A painting machine swaps two trays on an arm that turns on a vertical shaft. This part holds the shaft's bearings. Datum: the top of the mounting plate, on the shaft's axis.

- The plate is 12 mm thick, bored 100 mm, with six M8 threads on a 126 mm circle. The part goes in from below.
- Two taper roller bearings, 50 x 80 x 20 mm, have their outer end faces 11 and 139 mm below the datum. A nut on the shaft draws their inner rings together.
- A lip seal, 60 x 80 x 8 mm, lies outside each bearing.
- A gear turns 9 mm above the datum. It pushes sideways with 3.0 kN, 19 mm above the datum.
- The arm weighs 700 N with its load, and one full tray tips it with 53 N m.
- Grease must reach both bearings from outside. 120 a year.

The gear's push decides the size. With bearing centres 108 mm apart, the upper one takes 3.0 x 148 / 108 = 4.1 kN, and a full tray adds 0.5 kN. That is gentle on a steel barrel, so S235 hollow bar will do, turned and blackened.

The barrel is 100 mm outside and 150 mm long. Each end is bored 31 mm deep, 0.02 mm under 80 mm, so bearing and seal share one bore and are pressed in. Between them the bore narrows to 72 mm. That leaves a 4 mm shoulder behind each outer ring, which takes the thrust when the nut draws the inner rings together.

A flange, 150 x 12 mm, bears on the plate from below. The 12 mm above it is a spigot with 0.04 mm of play in the plate's bore, flush with the top, so the gear runs clear. An M6 thread halfway down takes a grease nipple that feeds both bearings.

The model, in CadQuery:

```python
"""W housing."""

import cadquery as cq

CLEAR = {3: 3.4, 4: 4.5, 5: 5.5, 6: 6.6, 8: 9}  # ISO 273 medium
LEAD_IN = 0.5
PILOT_PLAY = 0.04
W_PLATE = ((-200, 200), (-220, 120), 12)
W_SHAFT_D = 50
W_BEARING = (W_SHAFT_D, 80, 20)  # 32010
W_HOUSING_L, W_BARREL, W_FLANGE, W_FLANGE_PCD = 150, 100, 150, 126
W_SUNK = 11
W_CUP_GRIP = 0.02


def lathe_form(profile):
    """A solid of revolution about z, from (diameter, z) corners."""
    return (
        cq.Workplane("XZ")
        .polyline([(d / 2, z) for d, z in profile])
        .close()
        .revolve(360, (0, 0), (0, 1))
    )


def stepped(*steps):
    """The outside of a shaft from (diameter, from z, to z) steps, each rising edge with a lead-in."""
    corners = []
    for k, (d, low, high) in enumerate(steps):
        free_low = k == 0 or steps[k - 1][0] < d
        free_high = k == len(steps) - 1 or steps[k + 1][0] < d
        corners += [(d - 2 * LEAD_IN, low), (d, low + LEAD_IN)] if free_low else [(d, low)]
        corners += [(d, high - LEAD_IN), (d - 2 * LEAD_IN, high)] if free_high else [(d, high)]
    return corners


W_SEAT, W_SEAT_DEPTH = W_BEARING[1] - W_CUP_GRIP, W_SUNK + W_BEARING[2]
W_HOUSING = stepped(
    (W_BARREL, -W_HOUSING_L, -2 * W_PLATE[2]),
    (W_FLANGE, -2 * W_PLATE[2], -W_PLATE[2]),
    (W_BARREL - PILOT_PLAY, -W_PLATE[2], 0),
) + [
    (W_SEAT + 1, 0),
    (W_SEAT, -LEAD_IN),
    (W_SEAT, -W_SEAT_DEPTH),
    (W_BEARING[1] - 8, -W_SEAT_DEPTH),
    (W_BEARING[1] - 8, W_SEAT_DEPTH - W_HOUSING_L),
    (W_SEAT, W_SEAT_DEPTH - W_HOUSING_L),
    (W_SEAT, LEAD_IN - W_HOUSING_L),
    (W_SEAT + 1, -W_HOUSING_L),
]
W_NIPPLE_AT = (0, W_BARREL / 2, -W_HOUSING_L / 2)

flange_holes = (
    cq.Workplane("XY", origin=(0, 0, -W_PLATE[2]))
    .polarArray(W_FLANGE_PCD / 2, 0, 360, 6)
    .circle(CLEAR[8] / 2)
    .extrude(-W_PLATE[2])
)
nipple_hole = cq.Workplane("XZ", origin=W_NIPPLE_AT).circle(6 / 2).extrude(W_BARREL / 2)

result = lathe_form(W_HOUSING).cut(flange_holes).cut(nipple_hole)
```
